The cover closes the top of a robot gripper and gives its links their pivots. Datum: z = 0 on top of the links, x across, y forward, the servo's crank at (21.5, 0).

- Two geared links turn at (9, 25.5) and (−9, 25.5). Their centre distance of 18 mm decides how the teeth run.
- A third link turns at (−21.5, 0).
- All three have 7 mm reamed holes, 13 mm deep.
- Palm frame below: seats 7 mm wide, slightly long toward the middle of the three, from z = −13.3 to −19.5. A 2.9 mm screw comes up through each.
- The crank has a 5 mm hole on its axis and needs steadying at the top.
- A gripper stalled on a piece can load a pivot with up to 75 N, about 7 mm below the cover.
- Used indoors.
- Needed: 50 a year.

Gear centres printed in one piece can't shift in assembly, so all three pivots grow from the cover. They are 6.8 mm across and run down to the frame's seats, where each has a 9 mm pilot for its screw. The frame then supports their lower ends.

Even if the frame held nothing, 75 N at 7 mm would bend a pivot's root with 525 / 31 = 17 MPa. That matters because the cover prints on its face with the pivots standing up, and the layers lie across them. I count on about 25 MPa between layers of PLA.

The pilots end well below the root, which stays solid.

A 4.8 mm stub reaches 2.5 mm into the crank's hole and steadies it without carrying the drive. The plate is 3.6 mm thick, 60 × 58.5 mm, and lies 0.3 mm above the links so that they turn freely.

The model, in build123d:

```python
"""Palm cover. The shield, with three pivots and the stub that steadies the crank."""

import math
from collections import namedtuple
from build123d import *

LEAD_IN = 0.5
PLAY = 0.2  # off the diameter of a pivot pin, which runs in a reamed hole
RUN = 0.3  # between faces that slide
Tapper = namedtuple("Tapper", "d pilot clear head head_h")
ST29 = Tapper(2.9, 2.3, 3.2, 5.5, 2.4)
PILOT_DEPTH = 9
CRANK_X = 21.5
MODULE = 1.5
TEETH = 12
NOSE_X = MODULE * TEETH / 2
NOSE_Y = 25.5
LINK_H = 24.5
PIVOT_D = 7
PIN_WEB = 5
SHIELD_T = 3.6
SHIELD = [(13, -21, 1), (16.5, -25, 3), (30, -25, 8), (30, 9.5, 8), (17, 17, 3), (17, 33.5, 8)]  # corners of one half, with their radii
STUB_D, STUB_H = 5, 2.5
HIGH = (Align.CENTER, Align.CENTER, Align.MAX)
PIN_R = (PIVOT_D - PLAY) / 2
FRAME_PIVOTS = [(NOSE_X, NOSE_Y), (-NOSE_X, NOSE_Y), (-CRANK_X, 0)]


def turned(*outline, arc=360):
    """A body of revolution about z through (r, z) corners."""
    with BuildPart() as body:
        with BuildSketch(Plane.XZ):
            Polygon(*outline, align=None)
        revolve(axis=Axis.Z, revolution_arc=arc)
    return body.part


def pin_shank(top, end):
    """A pivot's shank, with the pilot hole for the screw that runs up it."""
    floor = end + PILOT_DEPTH
    return turned((0, top), (PIN_R, top), (PIN_R, end + LEAD_IN), (PIN_R - LEAD_IN, end), (ST29.pilot / 2, end), (ST29.pilot / 2, floor), (0, floor))


with BuildPart() as cover:
    with BuildSketch(Plane.XY.offset(RUN)) as plan:
        Polygon(*[(x, y) for x, y, _ in SHIELD], *[(-x, y) for x, y, _ in SHIELD[::-1]], align=None)
        for x, y, r in SHIELD:
            fillet([v for v in plan.vertices() if math.hypot(abs(v.X) - x, v.Y - y) < 0.01], r)
    extrude(amount=SHIELD_T)
    chamfer(cover.edges().group_by(Axis.Z)[-1], LEAD_IN)
    with Locations(*FRAME_PIVOTS):
        add(pin_shank(RUN, PIN_WEB - LINK_H))
    with Locations((CRANK_X, 0, RUN)):
        Cylinder((STUB_D - PLAY) / 2, STUB_H + RUN, align=HIGH)
    chamfer(cover.edges().filter_by_position(Axis.Z, -STUB_H - 0.01, -STUB_H + 0.01), LEAD_IN)

result = cover.part
```
